In each leg of a walking robot a crank on the knee drive moves the shin through a connecting link. Drive axis and knee axis are 170 mm apart, crank and shin lever are both 44 mm long and must stay parallel, and the link runs on a 15 mm journal at the crank and a 12 mm one at the shin, each 9.2 mm long between its shoulders. The drive peaks at 150 N m in both directions, crank and link come within 22 degrees of one line, the joints swing 135 degrees without regular greasing, and 60 links are needed a year.

At 22 degrees the force is 150 / (0.044 x sin 22°) = 9.1 kN, in push as well as pull. Parallel levers need a link exactly as long as the distance between the axes, so the eyes are 170 mm apart.

I mill it from 42CrMo4 flat bar, 8 mm thick. Flanged, self-lubricating bushes add 1 mm, which leaves 0.2 mm of end play on the journals. With 1 mm bush walls the bores are 17 and 14 mm.

Both eyes keep 4.5 mm of steel on each side of the bore: 9,100 / (2 x 4.5 x 8) = 126 MPa. Between them the link narrows to 14 mm, at 81 MPa. In push it would buckle sideways at about 43 kN, more than four times the load. The waist runs into the eyes with 30 mm radii, so there is no sharp corner where the load reverses at every step.

CAD program (CadQuery, mm):

```python
"""Knee link."""

import math
import cadquery as cq

KNEE_DROP = 170
CRANK_BUSH, LINK_BUSH = (15, 17, 9, 23), (12, 14, 9, 20)  # bore, outside, length, flange
LINK_T = 8
LINK_EYES = (13, 11.5)


def outline(*corners):
    """The closed band laid anticlockwise round circles (u, v, r); r < 0 is a hollow."""
    runs = []
    for (ua, va, ra), (ub, vb, rb) in zip(corners, corners[1:] + corners[:1]):
        length = math.hypot(ub - ua, vb - va)
        way = math.atan2(vb - va, ub - ua) + math.asin((ra - rb) / length)
        out = (math.sin(way), -math.cos(way))
        runs.append((
            (ua + out[0] * ra, va + out[1] * ra),
            (ub + out[0] * rb, vb + out[1] * rb),
        ))
    band = cq.Workplane("XY").moveTo(*runs[0][0])
    for (_, end), (onward, _) in zip(runs, runs[1:] + runs[:1]):
        band = band.lineTo(*end).tangentArcPoint(onward, relative=False)
    return band.close()


def make_knee_link():
    upper, lower = LINK_EYES
    return (
        outline(
            (0, 0, upper),
            (30, -37, -30),
            (KNEE_DROP - 30, -37, -30),
            (KNEE_DROP, 0, lower),
            (KNEE_DROP - 30, 37, -30),
            (30, 37, -30),
        )
        .moveTo(0, 0)
        .circle(CRANK_BUSH[1] / 2)
        .moveTo(KNEE_DROP, 0)
        .circle(LINK_BUSH[1] / 2)
        .extrude(LINK_T)
    )


result = make_knee_link()
```
